The knuckle carries a gripper's fingertip and joins three links. Zero is the inner link's pin axis, x away from the work, z up. The outer link's pin is 12 mm away and the strut's 21.5 mm, both on a line 20° below x. All pins are 4 mm.

The first two links are forks with a 17.7 mm gap, and their pins turn in your part. The strut ends in an eye, 6.9 mm wide over its flanges and 6 mm in radius, which turns on a pin fixed in your part. When a knocked finger folds, the strut's 8.5 mm collar comes up against your underside.

The fingertip's foot rests at z 14.1 and has a 16 mm wide tongue, down to z 4.7 on the work side of x −1.4. Two M3 threads run through it along x, at z 9, 9 mm apart.

Loads: 60 N grip at z 57, 83 N sideways there, 250 N from the inner link. 600 a year.

Three parallel bores and a square seat must agree with each other, so I mill the knuckle from one block of 7075. It is 16 mm wide, which leaves room for 0.75 mm bush flanges in the forks.

The first two bores are 5.5 mm for thin bushes. At the strut I cut a 7.1 mm slot for the eye and ream 4 mm to hold the pin; shallow recesses sink most of its head and cap. A channel 9.2 mm wide underneath lets the 8.5 mm collar in when the finger folds.

The seat is an upright tab, 6.5 mm thick, with a step for the tongue. Grip tips the foot about the tab's top edge: 60 × 42.6 / 5.1 = 500 N, or 250 N in each M3 screw, which is light. The screws enter from the side away from the work, their heads in 2.4 mm deep counterbores, so a hex key reaches them with the finger assembled.

The model, in CadQuery:

```python
"""Knuckle, from the inner link's pin axis: x away from the work, y up (the brief's z), and z along the pins."""

import math
import cadquery as cq


def polar(p, length, angle):
    return p[0] + length * math.cos(math.radians(angle)), p[1] + length * math.sin(math.radians(angle))


def slope(angle):
    return math.tan(math.radians(angle))


KNUCKLE_MID, KNUCKLE_END, KNUCKLE_ANGLE = 12, 21.5, -20
CLEAR = {1.6: 1.8, 2: 2.2, 2.5: 2.7, 3: 3.2, 4: 4.3, 6: 6.6}
LEAD_IN = 0.3
PIN = 4
BUSH_D = 5.5
FLANGE_H = 0.75
SIDE_PLAY = 0.1  # at each flange
GAP = FLANGE_H + SIDE_PLAY
BLEND = 3.2
KNUCKLE_T = 8
EYE_T = 2.7
LINK_EDGE = 0.4
NOSE_R, END_R = 5.5, 6
END_RECESS, END_RECESS_D = 1.3, 8.2
SHORT_T = KNUCKLE_T - END_RECESS
EYE_SLOT = 7
CHANNEL_T, CHANNEL_END, CHANNEL_FLOOR = 4.6, 14.5, -4.6  # underneath; the strut lies in it when an open tip is folded in
TAB_X, TAB_Z = (-1.4, 5.1), (4.6, 14.1)
TAB_SCREW_Y, TAB_SCREW_Z, TAB_BORE, TAB_BORE_D = 4.5, 9, 2.4, 5.7
SIDES = (1, -1)


def reamed(p, d, half):
    """Through holes, H7, with a lead-in at both ends."""
    r = d / 2
    return (
        cq.Workplane("XZ")
        .polyline([(0, -half), (r + LEAD_IN, -half), (r, -half + LEAD_IN),
                   (r, half - LEAD_IN), (r + LEAD_IN, half), (0, half)])
        .close()
        .revolve(360, (0, 0), (0, 1))
        .translate((*p, 0))
    )


def knuckle_blank():
    end = polar((0, 0), KNUCKLE_END, KNUCKLE_ANGLE)
    under = KNUCKLE_ANGLE - 90 - math.degrees(math.asin((END_R - NOSE_R) / KNUCKLE_END))
    back = polar(end, END_R, 75)
    corner = (TAB_X[1], back[1] + (back[0] - TAB_X[1]) * slope(15))
    return (
        cq.Workplane("XY", origin=(0, 0, -KNUCKLE_T))
        .moveTo(-NOSE_R, TAB_Z[1])
        .lineTo(-NOSE_R, 0)
        .threePointArc(polar((0, 0), NOSE_R, (under - 180) / 2), polar((0, 0), NOSE_R, under))
        .lineTo(*polar(end, END_R, under))
        .threePointArc(polar(end, END_R, (under + 75) / 2), back)
        .lineTo(*corner)
        .lineTo(TAB_X[1], TAB_Z[1])
        .close()
        .extrude(2 * KNUCKLE_T)
        .edges(cq.selectors.NearestToPointSelector((*corner, 0)))
        .fillet(BLEND)
        .faces("|Z")
        .edges()
        .chamfer(LINK_EDGE)
    )


mid, end = (polar((0, 0), v, KNUCKLE_ANGLE) for v in (KNUCKLE_MID, KNUCKLE_END))

# step for the fingertip's foot
step = (
    cq.Workplane("XY")
    .box(10, 10, 2 * KNUCKLE_T, centered=(False, False, True))
    .translate((TAB_X[0] - 10, TAB_Z[0], 0))
)
eye_slot = (
    cq.Workplane("XY")
    .box(20, 50, 2 * (EYE_T + GAP), centered=(False, False, True))
    .translate((end[0] - EYE_SLOT, -30, 0))
)
channel = (
    cq.Workplane("XY")
    .box(CHANNEL_END + 10, 10, 2 * CHANNEL_T, centered=(False, False, True))
    .edges("|Y")
    .fillet(2.2)
    .translate((-10, CHANNEL_FLOOR - 10, 0))
)

knuckle = knuckle_blank().cut(step).cut(eye_slot).cut(channel)
for p in ((0, 0), mid):
    knuckle = knuckle.cut(reamed(p, BUSH_D, KNUCKLE_T))
for s in SIDES:
    recess = cq.Workplane("XY", origin=(*end, s * SHORT_T)).circle(END_RECESS_D / 2).extrude(s * END_RECESS)
    knuckle = knuckle.cut(recess)
knuckle = knuckle.cut(reamed(end, PIN, SHORT_T))

result = (
    knuckle.copyWorkplane(cq.Workplane("YZ", origin=(TAB_X[1], 0, 0)))
    .pushPoints([(TAB_SCREW_Z, s * TAB_SCREW_Y) for s in SIDES])
    .cboreHole(CLEAR[3], TAB_BORE_D, TAB_BORE, TAB_X[1] - TAB_X[0])
)
```
